Each drive wheel of a small driverless vehicle sits on a swing arm, pressed down by a coil spring. The post stands on the arm, seats and guides the spring, and limits the arm's travel to 6 mm each way.

Heights are from the arm's pad, with the wheel at mid-travel:
- the pad has an M8 thread on the post's axis;
- the spring is 32 mm outside and 23 mm inside, and pushes with 530 N, or about 640 N at full bump;
- a fixed beam has its underside at 83 mm, is 4 mm thick, and has a slot 14 mm wide and 26 mm long for the post; the spring bears on its underside;
- the droop stop's upper edges are at 99 mm; a washer of 60 mm diameter on the post's top end must land on them.

The upper stop may take 1,200 N. The vehicle works in dry halls. Needed: 160 a year.

All the duties lie on one axis, so the post is a turned piece. Free-cutting steel suits the long bore.

A flange 32 mm across and 3 mm thick seats the whole end of the spring. The 20 mm body guides it with 1.5 mm all round. The body ends in a shoulder at 77 mm, 6 mm below the beam: that is the bump stop. Above it a 13 mm neck passes the 14 mm slot. The shoulder overlaps the slot's two long edges by about 59 mm², so 1,200 N presses with 20 N/mm².

The neck ends at 105 mm, which puts the washer 6 mm above the droop stop. An 8.5 mm bore runs right through, so one long M8 screw clamps washer and post to the arm. At 105 mm the bore is twelve diameters deep and is drilled from both ends.

The model, in FreeCAD:

```python
"""Spring post. Seat and guide of the spring; its shoulder is the bump stop, and the washer on its neck the droop stop.
To change a wheel, raise the vehicle and hold the arm up with a jack before the screw comes out: at the droop stop the spring still pushes
the arm down with about 420 N. Then let the arm down slowly, until the wheel is clear below the vehicle's floor."""

import FreeCAD as App
import Part
from FreeCAD import Vector

WEB_T = 4
BEAM_Z = 238
WHEEL_D = 200
AXLE_Z = WHEEL_D / 2
ARM_PAD = 55
WHEEL_TRAVEL = 6  # each way
POST_Z, POST_FLANGE, POST_D, POST_NECK = AXLE_Z + ARM_PAD, 3, 20, 13
LOCK_Z = BEAM_Z + WEB_T
LOCK_LOW = 12
POST_L = LOCK_Z + LOCK_LOW + WHEEL_TRAVEL - POST_Z
POST_SHOULDER = BEAM_Z - WHEEL_TRAVEL - POST_Z
SPRING_POST = [(4.25, 0), (16, 0), (16, POST_FLANGE), (POST_D / 2, POST_FLANGE), (POST_D / 2, POST_SHOULDER), (POST_NECK / 2, POST_SHOULDER),
               (POST_NECK / 2, POST_L - 0.5), (POST_NECK / 2 - 0.5, POST_L), (4.25, POST_L)]

points = [Vector(r, 0, z) for r, z in SPRING_POST]
profile = Part.Face(Part.makePolygon(points + points[:1]))

result = profile.revolve(Vector(0, 0, 0), Vector(0, 0, 1), 360)
Part.show(result)
```
